- Carries a robot's wrist between two cheeks, with the two wrist motors behind it.
- Datum: the wrist centre; x back, y across, z up, in mm.
- Rear: a neck ends at x 352, with a pilot of 88, a 6 mm dowel at y 0, z 53, and eight M6 threads at y, z (±52, ±12) and (±43, ±31). The screws go in from the front.
- Wrist: hub 158 wide and 78 in radius, barrel 85 in radius. It bends ±138° about y.
- Bend drive at y +98 and support bearing at y -98: each has twelve M5 on a 132 circle. The drive has a 142 pilot, a 6 mm pin at x 65, z 0, and a 100 × 120 × 12 lip seal on its inner side. The bearing's carrier has a 141 flange and a 120 pilot, 3 long, with 0.15 of play: it is set true as its screws are tightened.
- Motors lie across the arm, mounting faces at y ±122, about 220 behind the wrist, each belted to it along the outer side. Each is 60 square, on a plate with four M5 screws at 30 × 86, centred 2 mm ahead of its shaft. The belts run at y ±137.5 to ±149.5, and their pulleys reach ±152.
- Load: about 250 N m static bending at the neck; 281 N m peak about the bend and roll axes.
- The leads' anchor stands inside the rear wall on two M4 screws at y ±11, z -53, with their heads sunk in the rear face.
- A mastering gauge's 6 mm pin enters the edge of the +y cheek at y 97, pointing at the bend axis from 30° forward of straight up.
- Dust, splashes, IP54. Leads and plugs inside need hand access. 400 a year.

Two cheeks, a closed rear box and pockets for the drives make one hollow shape, which suits a cored sand casting. It is A356 in temper T6, with 7 mm general walls and 1.2° of draft from a parting at y 0.

The gap between the cheeks is 174 mm. Round bosses reach in to y ±81 and leave 2 mm beside the wrist's hub. Behind the wrist, the gap opens in a wedge at 42°, the angle of the barrel at full bend. It clears the 85 mm barrel by about 1 mm there, so this as-cast face needs checking.

A 122 × 76 window in the gap's rear wall lets all eight neck screws in from the front. A second window, 68 × 80 on top, is the hand hole for motor plugs.

Outside, each cheek has an oval pocket for its drive or bearing and a flat rim at y ±133 with six M5 threads for a cover. The belt runs 4.5 mm outside that rim, so the cover must be domed, and clear the pulleys at y ±152. Both 142 mm seats and the 120 mm bores inside them are bored to one axis: the 142 centres the drive, and the 120 takes its lip seal or the pilot of the bearing's carrier. That pilot has 0.15 mm of play, so the carrier is set true as its screws are tightened. The rear face has the 88 mm pilot and a reamed dowel hole.

CAD program (CadQuery, mm):

```python
"""Forearm."""

import math
import cadquery as cq

FOREARM = 718
J5_TRAVEL = 138
FIT = 0.04  # play on the diameter of a pilot
LEAD_IN = 0.5
DRAFT = 1.2
PILOT = 3  # depth of a pilot
PITCH = {3: 0.5, 4: 0.7, 5: 0.8, 6: 1, 8: 1.25, 10: 1.5, 12: 1.75, 16: 2}
TAP_DRILL = {3: 2.5, 4: 3.3, 5: 4.2, 6: 5, 8: 6.8, 10: 8.5, 12: 10.2, 16: 14}
CLEARANCE = {3: 3.4, 4: 4.5, 5: 5.5, 6: 6.6, 8: 9, 10: 11, 12: 13.5, 16: 18}
COUNTERBORE = {3: 6.5, 4: 8, 5: 9.5, 6: 11, 8: 14, 10: 18, 12: 20, 16: 30}
DRILL_POINT, TWIST_POINT = 140, 118
DOWEL, DOWEL_LONG = 6, 16
ZERO_DEEP = 7  # a reamed hole on each side of each joint: the two pins of the mastering gauge enter them only at that axis's zero
J5_ZERO = 120


def polar(radius, angle):
    return (radius * math.cos(math.radians(angle)), radius * math.sin(math.radians(angle)))


def ring(count, circle):
    """Evenly spaced spots, half a step off the x axis."""
    return [polar(circle / 2, (k + 0.5) * 360 / count) for k in range(count)]


def corners(wide, high, centre=(0, 0)):
    return [(centre[0] + u * wide / 2, centre[1] + v * high / 2) for u, v in ((1, 1), (-1, 1), (-1, -1), (1, -1))]


def facing(way, x=0, y=0, z=0):
    """A place whose z looks along that axis. Spots on it are (x, y) on +Z, (x, z) on -Y and (y, z) on +X."""
    out, across = {"+Z": ((0, 0, 1), (1, 0, 0)), "-Z": ((0, 0, -1), (1, 0, 0)), "-Y": ((0, -1, 0), (1, 0, 0)),
                   "+Y": ((0, 1, 0), (1, 0, 0)), "+X": ((1, 0, 0), (0, 1, 0)), "-X": ((-1, 0, 0), (0, 1, 0))}[way]
    return cq.Location(cq.Plane((x, y, z), across, out))


def up(z):
    return cq.Location((0, 0, z))


def turned(angle):
    return cq.Location((0, 0, 0), (0, 0, 1), angle)


def at(place):
    return cq.Workplane(cq.Plane(place))


WAVE_FLANGE = 142
WAVE_FROM = 22
WAVE_CASE_SPOTS = ring(12, 132)
WAVE_CASE_DOWEL = (65, 0)
WRIST_SEAL = (100, 120, 12)  # bore, outside, width
ANCHOR_SPOTS = [(53, 11), (53, -11)]
ANCHOR_SUNK = 5
NECK_PILOT = 88
NECK_FRONT_FACE = -366
NECK_SPOTS, NECK_DOWEL = [polar(53, a + b) for a in (0, 180) for b in (-36, -13, 13, 36)], (0, 53)
OVAL, OVAL_SPAN, FORK_HALF, GAP_HALF, FORK_WALL = 90, 200, 133, 87, 7
POCKET = 76
OVAL_SPOTS = [(-83, 0), (OVAL_SPAN + 83, 0)] + corners(148, 166, (OVAL_SPAN / 2, 0))
STUB_END, STUB_HALF, STUB_CHAMFER, STUB_WALL = FOREARM + NECK_FRONT_FACE, 79, 24, 14
NOSE = 181
NOSE_HALF = 47
NOSE_WINDOW = (122, 76)
NOSE_SPOTS = corners(140, 50)
TOP_AT, TOP_COVER, TOP_WINDOW, TOP_SPOTS, TOP_WALL = (294, 76), (92, 104, 2), (68, 80), corners(80, 92), 10  # the hand hole over the wrist motors' plugs
CHEEK_BOSS, CHEEK_FACE, LEDGE, CHEEK_WINDOW = 72, 81, 122, (80, 64, 227)
HUB_HALF = 79
BELT_PITCH = 5
J5_BELT = (24, 48, 620)
J6_BELT = (24, 30, 575)
WRIST_PLATE_SPOTS = corners(30, 86, (-2, 0))


def belt_span(belt):
    """Centre distance at which that belt is taut."""
    small, large, length = belt
    rest = length - BELT_PITCH * (small + large) / 2
    return (rest + math.sqrt(rest ** 2 - 2 * ((large - small) * BELT_PITCH / math.pi) ** 2)) / 4


J5_UNIT = facing("+Y", 0, HUB_HALF - PILOT, 0)
J5_MOTOR = facing("+Y", belt_span(J5_BELT), LEDGE, 0)
J6_MOTOR = facing("-Y", belt_span(J6_BELT), -LEDGE, 0)
CROSS_AXIS = facing("-Y")
NEAR_SEAT = facing("-Y", 0, -(HUB_HALF - PILOT + WAVE_FROM), 0)
CHEEKS = [facing("-Y", 0, -FORK_HALF, 0), facing("+Y", 0, FORK_HALF, 0)]
NOSE_FACE, TOP_SEAT = facing("-X", NOSE, 0, 0), cq.Location((TOP_AT[0], 0, TOP_AT[1]))


def spun(points, place=cq.Location()):
    """A section of (radius, z), revolved about the place's z."""
    return cq.Workplane("XZ").polyline(points).close().revolve(360, (0, 0, 0), (0, 1, 0)).val().moved(place)


def point_of(drill, angle=DRILL_POINT):
    return drill / 2 / math.tan(math.radians(angle / 2))


def seat(place, across, depth, lead_in=LEAD_IN):
    """A machined round recess below the place's plane."""
    r = across / 2
    mouth = [(r, -lead_in), (r + lead_in, 0)] if lead_in else [(r, 0)]
    return spun([(0, 0), (0, -depth), (r, -depth), *mouth], place)


def drilled(place, spots, section):
    """Holes drilled from the place's plane, against its z."""
    tool = spun([(0, 0), *section])
    return at(place).pushPoints(spots).eachpoint(lambda spot: tool.moved(spot), True)


def tapped(place, spots, size, thread):
    drill, depth = TAP_DRILL[size], thread + math.ceil(2 * PITCH[size])
    return drilled(place, spots, [(size / 2, 0), (size / 2, -thread), (drill / 2, -thread), (drill / 2, -depth), (0, -depth - point_of(drill))])


def tapped_through(place, spots, size, thick):
    return tapped(place, spots, size, thick + math.ceil(2 * PITCH[size]))


def cleared(place, spots, size, thick, sunk=0):
    drill, depth = CLEARANCE[size], thick + 1
    sink = [(COUNTERBORE[size] / 2, 0), (COUNTERBORE[size] / 2, -sunk)] if sunk else []
    return drilled(place, spots, [*sink, (drill / 2, -sunk), (drill / 2, -depth), (0, -depth - point_of(drill))])


def reamed(place, spots, size, depth, jig=False):
    """With jig, reamed on the drill press, down to the twist drill's cone."""
    pilot = size - 0.2
    floor = [(0, -depth - point_of(pilot, TWIST_POINT))] if jig else [(pilot / 2, -depth - 1), (0, -depth - 1 - point_of(pilot))]
    return drilled(place, spots, [(size / 2, 0), (size / 2, -depth), (pilot / 2, -depth), *floor])


def zero_hole(axis, radius, angle, along):
    """In a round face about that joint's axis."""
    return reamed(axis * turned(angle) * facing("+X", radius, 0, along), [(0, 0)], DOWEL, ZERO_DEEP, jig=True)


def dowel_hole(place, spot):
    return reamed(place, [spot], DOWEL, DOWEL_LONG / 2 + 1)


def oblong(wide, high, radius):
    return cq.Sketch().rect(wide, high).vertices().fillet(radius)


def oval(radius, plane="XY", origin=(0, 0, 0)):
    return cq.Workplane(plane, origin=origin).center(OVAL_SPAN / 2, 0).slot2D(OVAL_SPAN + 2 * radius, 2 * radius)


def stub_section(wall, x):
    half, lean = STUB_HALF - wall, math.tan(math.radians(DRAFT)) * (STUB_HALF - STUB_CHAMFER)
    short = half - STUB_CHAMFER + 0.6 * wall
    side = [(short, lean - half), (half, -short), (half, short), (short, half - lean)]
    points = [(0, -half), *side, (0, half), *((-y, z) for y, z in side[::-1]), (0, -half)]
    section = cq.Sketch().polygon(points).vertices("not (<Y or >Y)").fillet(16 - wall)
    return cq.Workplane("YZ", origin=(x, 0, 0)).placeSketch(section)


def fork_gap(wall=0):
    """Where the wrist swings: it ends in a wedge that leaves room for the full bend."""
    rise = 2 * OVAL
    run = rise / math.tan(math.radians(180 - J5_TRAVEL))
    nose, half = NOSE + wall, NOSE_HALF - 0.4 * wall
    return (
        cq.Workplane("XZ", origin=(0, GAP_HALF + wall, 0))
        .polyline([(-2 * OVAL, half + rise), (-2 * OVAL, -half - rise), (nose + run, -half - rise), (nose, -half), (nose, half), (nose + run, half + rise)])
        .close()
        .extrude(2 * (GAP_HALF + wall))
        .edges()
        .filter(lambda e: e.Center().x > nose + 1 and abs(e.Center().z) < half + rise - 1)
        .fillet(3 + wall)
    )


def fork_outside():
    lean = FORK_HALF * math.tan(math.radians(DRAFT))
    # drawn out to both sides of the parting with draft
    half = oval(OVAL + lean - 1, "XZ").extrude(FORK_HALF, taper=DRAFT)
    return half.union(half.mirror("XZ")).union(stub_section(0, STUB_END).extrude(OVAL_SPAN - STUB_END))


def fork_skin():
    skin = (
        fork_outside()
        .cut(fork_gap())
        .cut(at(TOP_SEAT).rect(TOP_COVER[0] + 4, 2 * STUB_HALF).extrude(OVAL))
    )
    for cheek in CHEEKS:
        skin = skin.union(spun([(0, CHEEK_FACE - FORK_HALF), (CHEEK_BOSS, CHEEK_FACE - FORK_HALF), (CHEEK_BOSS + 8, GAP_HALF + 2 - FORK_HALF), (0, GAP_HALF + 2 - FORK_HALF)], cheek))
    return skin


def cheek_pocket():
    return (
        oval(POCKET).extrude(GAP_HALF + FORK_WALL - FORK_HALF)
        .union(cq.Workplane(origin=(NOSE / 2 - 1, 0, -FORK_WALL - 1)).rect(NOSE - 2, 2 * (OVAL - FORK_WALL)).extrude(GAP_HALF + 2 * FORK_WALL + 1 - FORK_HALF))
        .cut(cq.Workplane().pushPoints(OVAL_SPOTS).circle(13 / 2).extrude(-16))
        .cut(cq.Workplane(origin=(NOSE + OVAL - 2, 0, LEDGE - FORK_HALF)).rect(2 * OVAL, 2 * OVAL).extrude(-FORK_HALF))
        .cut(cq.Workplane(origin=(0, 0, -FORK_HALF)).circle(POCKET + 2).extrude(HUB_HALF - PILOT + WAVE_FROM + 8))
        .union(cq.Workplane(origin=(CHEEK_WINDOW[2], 0, 0)).placeSketch(oblong(*CHEEK_WINDOW[:2], 6)).extrude(LEDGE - FORK_HALF - 14))
    )


def fork_room():
    room = (
        oval(OVAL - FORK_WALL, "XZ", (0, LEDGE - 11, 0)).extrude(2 * (LEDGE - 11))
        .cut(cq.Workplane(origin=(FORK_WALL, 0, 0)).box(2 * NOSE, 2 * FORK_HALF, 4 * OVAL))
        .cut(fork_gap(FORK_WALL))
        .union(stub_section(FORK_WALL, STUB_END - STUB_WALL).extrude(OVAL_SPAN + 45 - STUB_END + STUB_WALL))
        .cut(at(TOP_SEAT * up(-TOP_WALL)).rect(TOP_COVER[0] + 20, 2 * STUB_HALF + 14).extrude(OVAL))
        .union(at(TOP_SEAT).placeSketch(oblong(*TOP_WINDOW, 10)).extrude(-TOP_WALL - 1))
        .union(at(NOSE_FACE).placeSketch(oblong(*NOSE_WINDOW, 10)).extrude(-FORK_WALL - 5))
    )
    pocket = cheek_pocket().val()
    for cheek in CHEEKS:
        room = room.union(cq.Workplane(obj=pocket.moved(cheek)))
    return room


STUB_FACE = facing("+X", STUB_END, 0, 0)
STUB_SCREWS = facing("-X", STUB_END - STUB_WALL + 2, 0, 0)
STUB_BACK_FACE = seat(STUB_SCREWS * up(6), 122, 6, lead_in=0)
ANCHOR_SCREWS = STUB_FACE * turned(-90)
FORK_SEATS = [seat(STUB_FACE, NECK_PILOT + FIT, STUB_WALL + 1), STUB_BACK_FACE]
for place in (NEAR_SEAT, J5_UNIT * up(WAVE_FROM)):
    FORK_SEATS += [seat(place * up(8), WAVE_FLANGE + FIT, 8), seat(place, WRIST_SEAL[1], 18)]
FORK_HOLES = [cleared(STUB_FACE, NECK_SPOTS, 6, STUB_WALL), reamed(STUB_FACE, [NECK_DOWEL], DOWEL, STUB_WALL), cleared(ANCHOR_SCREWS, ANCHOR_SPOTS, 4, STUB_WALL, ANCHOR_SUNK),
              dowel_hole(J5_UNIT * up(WAVE_FROM), WAVE_CASE_DOWEL)]
for cheek, place, motor in zip(CHEEKS, (NEAR_SEAT, J5_UNIT * up(WAVE_FROM)), (J6_MOTOR, J5_MOTOR)):
    FORK_HOLES += [tapped(cheek, OVAL_SPOTS, 5, 11), tapped_through(place, WAVE_CASE_SPOTS, 5, 17), tapped_through(motor, WRIST_PLATE_SPOTS, 5, 11)]
FORK_JIG_HOLES = [tapped_through(NOSE_FACE, NOSE_SPOTS, 4, FORK_WALL), tapped_through(TOP_SEAT, TOP_SPOTS, 4, TOP_WALL), zero_hole(CROSS_AXIS, OVAL + 1, J5_ZERO, -GAP_HALF - 10)]

part = fork_skin().cut(fork_room())
for tool in FORK_SEATS + FORK_HOLES + FORK_JIG_HOLES:
    part = part.cut(tool)

result = part
```
